A servo motor's stator is a ring of twelve teeth, each wound before the ring is closed. Design the sheet from which the teeth are stacked.

- One sheet covers one tooth and its 30 degrees of the ring.
- The ring is bonded into a 54 mm bore, with 0.05 of glue all round.
- The rotor inside is 32 across and needs 0.5 of air.
- Each tooth carries 90 turns of 0.4 wire over 0.2 paper.
- An end insulator locates on the stack with a 1.1 peg, 25.2 from the axis.
- Neighbouring teeth must find each other without a fixture for each.
- Eight poles at up to 6,000 rpm: the field alternates at 400 Hz.
- A stack is about 23.5 high.
- 40.2 million sheets a year.

At 400 Hz thin sheet keeps the eddy losses down, so I take 0.35 mm M270-35A; 67 sheets make 23.45. It comes with bonding varnish and is pierced and blanked from strip.

The tooth is 4.2 wide. The yoke is 2.2 thick at the joint. Neighbouring teeth are 120 electrical degrees apart, so the flux there peaks at 0.58 of a tooth's, and equal density would take 2.4. The yoke runs about a tenth denser than the tooth and fills with flux first. The rest of the room goes to wire: 11.3 mm² of copper in a half slot of about 22.6.

The tip widens to 7 to gather flux and keep the coil in. In the closed ring that leaves mouths of 1.6, which no longer matter to the winder, since the tooth is wound loose.

A round tongue of 0.9 on one side enters a groove of 0.95 on the other, at 25.9 from the axis, and lines up the segments within 0.025. A groove of 0.9 leaves no play: a tongue only 0.01 wider than its groove holds the joint open by 0.07. Twelve such joints push the teeth out by 0.13, and the glue has only 0.05. The peg's hole is 1.3. Slot corners have a radius of 0.3.

CAD program (FreeCAD, mm):

```python
"""Stator lamination."""

import math
import FreeCAD as App
import Part
from FreeCAD import Vector

CORE_DRAFT = 1.5  # degrees; only a default, not used for this sheet
SLOTS = 12
SHEET_T = 0.35
STATOR_D, STATOR_BORE, STATOR_BOND = 54, 33, 0.05  # the seat in the frame, the bore, and the line of epoxy round the stack
JOINT_R, JOINT_D, JOINT_GROOVE = 25.9, 0.9, 0.95  # tongue and groove between the segments, with play so that the joint shuts
TOOTH_W, TIP_W, TIP_X, YOKE_X, SLOT_R = 4.2, 7, 17.3, 23.9, 0.3
PEG_X = 25.2
PEG_HOLE = 1.3


def polar(radius, degrees):
    return Vector(radius * math.cos(math.radians(degrees)), radius * math.sin(math.radians(degrees)), 0)


def lean(height, degrees=CORE_DRAFT):
    """How far a line at this angle to an axis moves away from it over this length."""
    return height * math.tan(math.radians(degrees))


def line(start, end):
    return Part.LineSegment(start, end).toShape()


def arc(start, middle, end):
    return Part.Arc(start, middle, end).toShape()


def segment_outline():
    """A tooth on the x axis with its twelfth of the yoke."""
    half, outside = 180 / SLOTS, STATOR_D / 2 - STATOR_BOND
    bore_x = math.sqrt((STATOR_BORE / 2) ** 2 - (TIP_W / 2) ** 2)
    tooth_y = TOOTH_W / 2
    mid = SLOT_R * (1 - math.cos(math.radians(45)))  # from a slot corner to the middle of its fillet, in x and in y

    flanks = []  # each from the bore out to the rim
    for side, d in ((1, JOINT_D), (-1, JOINT_GROOVE)):
        tip = Vector(bore_x, side * TIP_W / 2, 0)
        tip_corner = Vector(TIP_X, side * TIP_W / 2, 0)
        tip_fillet = (
            Vector(TIP_X, side * (tooth_y + SLOT_R), 0),
            Vector(TIP_X + mid, side * (tooth_y + mid), 0),
            Vector(TIP_X + SLOT_R, side * tooth_y, 0),
        )
        yoke_fillet = (
            Vector(YOKE_X - SLOT_R, side * tooth_y, 0),
            Vector(YOKE_X - mid, side * (tooth_y + mid), 0),
            Vector(YOKE_X, side * (tooth_y + SLOT_R), 0),
        )
        yoke_corner = Vector(YOKE_X, side * lean(YOKE_X, half), 0)
        # the tongue bulges out of its end of the yoke, the groove into the other
        joint = (
            polar(JOINT_R - d / 2, side * half),
            polar(JOINT_R, side * half) + polar(d / 2, side * half + 90),
            polar(JOINT_R + d / 2, side * half),
        )
        flanks.append([
            line(tip, tip_corner),
            line(tip_corner, tip_fillet[0]),
            arc(*tip_fillet),
            line(tip_fillet[2], yoke_fillet[0]),
            arc(*yoke_fillet),
            line(yoke_fillet[2], yoke_corner),
            line(yoke_corner, joint[0]),
            arc(*joint),
            line(joint[2], polar(outside, side * half)),
        ])

    upper, lower = flanks
    bore = arc(Vector(bore_x, TIP_W / 2, 0), Vector(STATOR_BORE / 2, 0, 0), Vector(bore_x, -TIP_W / 2, 0))
    rim = arc(polar(outside, -half), Vector(outside, 0, 0), polar(outside, half))
    return Part.Face(Part.Wire([bore] + lower + [rim] + upper[::-1]))


lamination = segment_outline().extrude(Vector(0, 0, SHEET_T))
lamination = lamination.cut(Part.makeCylinder(PEG_HOLE / 2, SHEET_T + 2, Vector(PEG_X, 0, -1)))

result = lamination
Part.show(result)
```
